An optical encoder head has to go into a stage's base from below and come out again with its cable whole. This part carries it.

Datum: centre of the head's underside, z = 0, z up.

- Head: 30 × 11 × 8 mm, 6 g, held by M2 × 8 screws from above at (±12, 0), with 5.8 mm of head under the screw heads.
- Base: faces at z = 0 beyond both ends of the head, with M3 threads at (-20.5, 0) and (20.5, 2.3), 5 mm deep; M3 × 6 screws from below.
- Bay: 52 × 11.6 mm, centred, open downward.
- Cable: 4 mm, leaves the head's +x end at y = -3.3 and sweeps down past this part.
- The head is nudged into line before tightening.
- 400 a year.

The head's underside and the base's faces lie in one plane, so a flat plate does the job: 316 sheet, 1.9 mm thick, laser-cut, with two threads drilled and tapped afterwards.

The sheet gives M2 nearly five turns of thread, ample for a 6 g head. An M3 × 6 passes through it and goes 4.1 mm into the base.

The plate is 49 × 10.6 mm, so it has 1.5 mm to spare at each end of the bay and 0.5 mm at each side. The 3.4 mm holes give the M3 screws 0.2 mm each way for lining up.

One corner is cut away beyond x = 15 and below y = -0.8. The cable bends down through that gap, so head, plate and cable come out together. The strip that remains there holds the M3 hole at y = 2.3.

CAD program (FreeCAD, mm):

```python
"""Readhead carrier. Here z = 0 is the plate's underside; the brief's datum, the head's underside, is at z = 1.9."""

import FreeCAD as App
import Part
from FreeCAD import Vector

SHEET = 1.9
M3_CLEAR = 3.4
READHEAD = (30, 11, 8)
READHEAD_XS = (-12, 12)
CARRIER = (49, 10.6)
CARRIER_HOLES = [(-20.5, 0), (20.5, 2.3)]


def carrier_plan():
    """One corner is cut away for the cable."""
    x, y = CARRIER[0] / 2, CARRIER[1] / 2
    step = READHEAD[0] / 2
    points = [(-x, -y), (step, -y), (step, -0.8), (x, -0.8), (x, y), (-x, y)]
    outline = [Vector(px, py, 0) for px, py in points]
    return Part.Face(Part.makePolygon(outline + outline[:1]))


carrier = carrier_plan().extrude(Vector(0, 0, SHEET))
corners = [e for e in carrier.Edges if e.BoundBox.ZLength > SHEET / 2]
carrier = carrier.makeFillet(1.5, corners)

holes = [Part.makeCylinder(M3_CLEAR / 2, SHEET + 2, Vector(x, y, -1)) for x, y in CARRIER_HOLES]
holes += [Part.makeCylinder(2 / 2, SHEET + 2, Vector(x, 0, -1)) for x in READHEAD_XS]
carrier = carrier.cut(holes)

result = carrier
Part.show(result)
```
